The foot of a bench-top robot arm stands still and carries the first turning joint. Heights are from the bench.

- Bench: four M6 screws with 12 mm washers, on a 110 mm circle at 45° and every 90°, fitted from above with the arm in place; two 4 mm pins on that circle at 0° and 180°.
- Joint flange: 85.91 mm across, from 21 to 33.5 mm. Twelve radial M4 threads at 27.7 mm, from 15° every 30°. A 4 mm dowel at 39 mm radius, 0°, reaches down to 18 mm. Its underside has an O-ring within 65.5 to 69.5 mm diameter.
- A 98 mm barrel turns above 34 mm. A rubber band on 93 mm diameter fills 22 to 34 mm.
- A 5 mm harness comes down the axis and leaves at 90°, in a 9 mm lead, through an M16 × 1.5 gland.
- Loads: 180 N m tilting, 113 N m twisting.
- Coolant splash; 500 a year.

Nearly every interface is round and shares one axis, so the foot is turned from 6061 bar in two chuckings, then milled and drilled.

A collar, 93 mm outside and 86 mm inside, slips over the joint flange. Its 3.5 mm wall takes countersunk M4 heads, so the band can lie over them. The flange rests on a shoulder at 21 mm. The shoulder's 63 mm bore stays inside the O-ring.

Below, a chamber of the same bore leaves room for the harness to turn toward the gland. A 3 mm floor closes it. The gland seats on a milled flat, 50 mm from the axis. The slope cuts this flat off at 20.9 mm height, 0.4 mm above the 19 mm circle that the gland's hexagon seals on, whichever way the hexagon comes to stand. At 51 mm the flat would end at 19.9 mm: 0.9 mm above the gland's thread and 0.6 mm short of the top of that circle, which is too little to seal reliably against coolant.

The base is 128 mm across and slopes up to the barrel's 98 mm. Four pockets, open outward, leave 7 mm under the bench screws. Tilting away from one screw is the worst case and loads it with about 180 / (2 × 0.055) = 1.6 kN, which is light for M6.

The part in CadQuery (millimetres):

```python
"""Foot."""

import math
import cadquery as cq

CLEAR = {2: 2.4, 2.5: 2.9, 3: 3.4, 4: 4.5, 5: 5.5, 6: 6.6}
SUNK_HEAD, SUNK_BY = 2.24, 0.25  # countersunk head over thread; its depth under a round face
LEAD, SMALL_LEAD = 0.5, 0.3  # lead-in chamfers
SLIP = 0.03


class LARGE:
    """J1, J2 and J3"""
    barrel, band = 98, 12
    collar, pilot, shoulder_bore = 93, 86, 63  # the driven link's end
    collar_screw, collar_screws, collar_screw_z = (4, 10), 12, 6.3
    flange_dowel, flange_dowel_r = (4, 10), 39


RUN_GAP = 0.5
DOWEL_DEPTH = 4


def circle(r, count, start=0):
    return [(r * math.cos(a), r * math.sin(a)) for a in (math.radians(start + 360 * k / count) for k in range(count))]


LARGE.face = LARGE.band + 1
LARGE.collar_angles = [360 * (k + 0.5) / LARGE.collar_screws for k in range(LARGE.collar_screws)]
FOOT_D, FOOT_RIM, FOOT_H, FOOT_FLOOR = 128, 6, 22, 3
FOOT_BOLT, FOOT_BOLT_R, POCKET_R, POCKET_FLOOR, POCKET_FLARE = 6, 55, 6.3, 7, 20  # the four bolts and their 12 mm washers belong to the bench, and are left out with it
SLOT_W, SLOT_RUN, SLOT_FLOOR, SLOT_ANGLES, FOOT_DOWEL = 6, 4, 8, (0, 180, 270), 4
GLAND_D, GLAND_PITCH, GLAND_Z, GLAND_FACE, GLAND_NOTCH, GLAND_CORNER, GLAND_TAP = 16, 1.5, 11, 50, 28, 3, 11


def chamfered(points):
    """A profile of (r, z); a third value chamfers that corner."""
    out = []
    for k, (r, z, *size) in enumerate(points):
        if not size:
            out.append((r, z))
            continue
        for other in (points[k - 1], points[(k + 1) % len(points)]):
            share = size[0] / math.dist((r, z), other[:2])
            out.append((r + share * (other[0] - r), z + share * (other[1] - z)))
    return out


def turned(points):
    return cq.Workplane("XZ").polyline(chamfered(points)).close().revolve(360, (0, 0, 0), (0, 1, 0))


def around(tool, angles):
    """Copies of a tool, turned about the foot's axis."""
    return [tool.rotate((0, 0, 0), (0, 0, 1), a) for a in angles]


def countersunk(d, depth):
    top = SUNK_HEAD * d / 2 + SUNK_BY
    return turned([(0, 0.1), (top + 0.1, 0.1), (CLEAR[d] / 2, CLEAR[d] / 2 - top), (CLEAR[d] / 2, -depth), (0, -depth)])


def collar_profile(j):
    """The end of a driven link that slips over an output flange, from the outside round to the shoulder's bore."""
    return [(j.collar / 2, j.band), (j.collar / 2, RUN_GAP, SMALL_LEAD), (j.pilot / 2, RUN_GAP, LEAD), (j.pilot / 2, j.face), (j.shoulder_bore / 2, j.face)]


FOOT_TOP = FOOT_H + LARGE.band
FOOT_BOLT_AT = circle(FOOT_BOLT_R, 4, 45)


def foot_profile():
    return [(0, 0), (FOOT_D / 2, 0, LEAD), (FOOT_D / 2, FOOT_RIM), (LARGE.barrel / 2, FOOT_H), *[(r, FOOT_TOP - z, *c) for r, z, *c in collar_profile(LARGE)],
            (LARGE.shoulder_bore / 2, FOOT_FLOOR), (0, FOOT_FLOOR)]


def bolt_pocket():
    """Round behind the bolt and flaring outward, about the bolt's place."""
    x, y = -POCKET_R * math.sin(math.radians(POCKET_FLARE)), POCKET_R * math.cos(math.radians(POCKET_FLARE))
    far = (x + 3 * POCKET_R, y + 3 * POCKET_R * math.tan(math.radians(POCKET_FLARE)))
    return (
        cq.Workplane("XY", origin=(FOOT_BOLT_R, 0, POCKET_FLOOR))
        .moveTo(x, y)
        .threePointArc((-POCKET_R, 0), (x, -y))
        .lineTo(far[0], -far[1])
        .lineTo(*far)
        .close()
        .extrude(FOOT_H - POCKET_FLOOR)
    )


foot = turned(foot_profile())

for pocket in around(bolt_pocket(), (45, 135, 225, 315)):
    foot = foot.cut(pocket)

slot = (
    cq.Workplane("XY", origin=(FOOT_BOLT_R, 0, SLOT_FLOOR))
    .slot2D(SLOT_RUN + SLOT_W, SLOT_W)
    .extrude(FOOT_H - SLOT_FLOOR)
)
for tool in around(slot, SLOT_ANGLES):
    foot = foot.cut(tool)

foot = foot.cut(cq.Workplane("XY").pushPoints(FOOT_BOLT_AT).circle(CLEAR[FOOT_BOLT] / 2).extrude(POCKET_FLOOR))
foot = foot.cut(cq.Workplane("XY").pushPoints(circle(FOOT_BOLT_R, 2)).circle(FOOT_DOWEL / 2).extrude(SLOT_FLOOR))

# seat of the cable gland
notch = (
    cq.Workplane("XY", origin=(0, GLAND_FACE + GLAND_NOTCH / 2, 0))
    .box(GLAND_NOTCH, GLAND_NOTCH, FOOT_H, centered=(True, True, False))
    .edges("|Z")
    .fillet(GLAND_CORNER)
)
gland = cq.Workplane("XZ", origin=(0, GLAND_FACE, GLAND_Z))
foot = (
    foot.cut(notch)
    .cut(gland.circle(GLAND_D / 2).extrude(GLAND_TAP))
    .cut(gland.circle((GLAND_D - GLAND_PITCH) / 2).extrude(GLAND_FACE / 2))
)

collar_hole = (
    countersunk(LARGE.collar_screw[0], (LARGE.collar - LARGE.pilot) / 2 + 1)
    .rotate((0, 0, 0), (0, 1, 0), 90)
    .translate((LARGE.collar / 2, 0, FOOT_TOP - LARGE.collar_screw_z))
)
for tool in around(collar_hole, LARGE.collar_angles):
    foot = foot.cut(tool)

foot = foot.cut(
    cq.Workplane("XY", origin=(LARGE.flange_dowel_r, 0, FOOT_TOP - LARGE.face))
    .circle((LARGE.flange_dowel[0] + SLIP) / 2)
    .extrude(-DOWEL_DEPTH)
)

result = foot
```
